A robot that steers with its two rear wheels needs a front support that rolls ahead and slides sideways. Positions count from the roller's centre, x along its axis.

- The floor is 6.5 mm below the axis and the circuit board 8.4 mm above it.
- It turns in an acetal fork. The arms' inner faces are at x = ±10.9 and the arms are 3.4 thick there, with 3.3 mm eyes. It snaps in from below through throats 2.5 wide, which flare to 3.1 at the mouth.
- Behind it stand two screw posts, 5.6 mm in diameter, centred at x = ±8.2 and 7 mm back from the axis, and a wall whose face is 7.3 mm back.
- It carries up to 27 N standing and about 1 N running. It must cross mat edges 1 mm high.
- It runs dry, on dusty floors, and must resist sideways scuffing.
- 30,000 a year.

Sideways sliding is easiest on one small contact, so the roller is a double cone with a round crown of 5 mm radius. It is 13 mm across at the middle, as the height of the axis demands. The cones also make room: a plain 13 mm cylinder would run into the screw posts, which come within 4.2 mm of the axis.

The axles are part of the roller, 3 mm stubs 3.6 mm long with a 0.4 mm chamfer that takes the sharp edge off their ends. The flare of the throats leads them in. Each takes 13.5 N about 2 mm from its shoulder. That is 27 N mm on 2.65 mm³, or 10 MPa, little for nylon. The body is 21 mm long and floats 0.4 mm at each side.

PA6 is tough against scuffing and runs dry in acetal. Solid nylon 13 mm thick would sink and hold voids if moulded, so I turn it from bar. One chucking keeps crown and stubs true to each other.

CAD program (build123d, mm):

```python
"""Roller. A double cone with a round crown, in one piece with its two stub axles. Its axis, x in the brief, is z here."""

from build123d import *

ROLLER_D = 13
ROLLER_HALF_L = 10.5
ROLLER_END_D = 4.4
ROLLER_CROWN_R = 5
ROLLER_CONE, STUB_CHAMFER = 24, 0.4  # half the cones' angle; too thick to mould, the roller is turned
STUB_D = 3
STUB_L = 3.6

end = ROLLER_HALF_L + STUB_L
with BuildPart() as roller:
    with BuildSketch(Plane.XZ):
        with BuildLine():
            crown = JernArc((ROLLER_D / 2, 0), (0, 1), ROLLER_CROWN_R, ROLLER_CONE)
            Polyline(crown @ 1, (ROLLER_END_D / 2, ROLLER_HALF_L), (STUB_D / 2, ROLLER_HALF_L), (STUB_D / 2, end - STUB_CHAMFER),
                     (STUB_D / 2 - STUB_CHAMFER, end), (0, end), (0, 0), (ROLLER_D / 2, 0))
        make_face()
        mirror(about=Plane.XZ)
    revolve(axis=Axis.Z)

result = roller.part
```
